Metal vapour from the arc in a vacuum interrupter must be caught before it coats the ceramic. Measure from the middle of the open gap. The contacts, 28 mm across, face each other at +3 and -3 mm on 18 mm stems. The part hangs in a brazed ring with a 44.2 mm bore, whose top edge is at 0. It goes in from above, through a ceramic ledge with a 46 mm bore, and is connected to neither contact. Other shields begin at +34.7 mm and, with the contacts open, at -36.4 mm; keep 9 mm from these and 6 mm from the contacts. The open gap sees 75 kV impulses. Trapped gas must be able to escape, since the vacuum has to last. One goes in each of 20,000 bottles a year.

Copper takes the vapour's heat, draws deeply and brazes without plating. The sheet is 0.8 mm thick.

The tube is 50 mm long, so it overlaps each open contact face by 22 mm and leaves nearly 10 mm to the nearest other shield. Below the middle it is 44 mm across outside, which slips through ledge and ring and keeps 7.2 mm from the contacts. At the middle a 20 degree step widens it to 45.2 mm. The shield hangs in its ring by that step, so its height needs no jig.

Cut sheet edges would concentrate the field. Both rims are therefore rolled three quarters of a turn inward, and the edge ends up inside the roll. It stops 1.2 mm short of the wall, so the curl can vent. The lower opening is 34 mm, enough for a contact to pass.

It starts as a stepped cup, drawn three times with an anneal. The floor is pierced out and a die curls both ends.

CAD program (build123d, mm):

```python
"""Main shield. Floats round the contacts and catches the arc's vapour; both cut edges are rolled in, out of the field."""

from math import copysign, radians, tan
from build123d import *

DRAW_RADIUS = 2.5  # bend radius at the middle of drawn sheet, in thicknesses
CURL = 5.25  # across the middle of a rolled rim, in thicknesses
SHIELD_D, SHIELD_L, SHIELD_T = 44, 50, 0.8
STEP_W, STEP_ANGLE = 0.6, 20  # the shield hangs in its ring by this step


def curl(r, z):
    """Corners of the main shield's rim at height z, rolled three quarters of a turn inward."""
    across = CURL * SHIELD_T
    back = z - copysign(across, z)
    return [(r, z), (r - across, z), (r - across, back), (r - 2 * SHIELD_T, back)]


LIP_Z, WALL_R = (SHIELD_L - SHIELD_T) / 2, (SHIELD_D - SHIELD_T) / 2
SHIELD_STEP = [(WALL_R, 0), (WALL_R + STEP_W, STEP_W / tan(radians(STEP_ANGLE)))]
SHIELD_LINE = [*curl(WALL_R, -LIP_Z)[::-1], *SHIELD_STEP, *curl(WALL_R + STEP_W, LIP_Z)]
line = SHIELD_LINE
thickness = SHIELD_T
hole = 0
radius = None

with BuildPart() as pressing:
    with BuildSketch(Plane.XZ):
        with BuildLine():
            FilletPolyline(line, radius=radius or DRAW_RADIUS * thickness)
        trace(line_width=thickness)
    revolve(axis=Axis.Z)
    if hole:
        Hole(hole / 2)

result = pressing.part
```
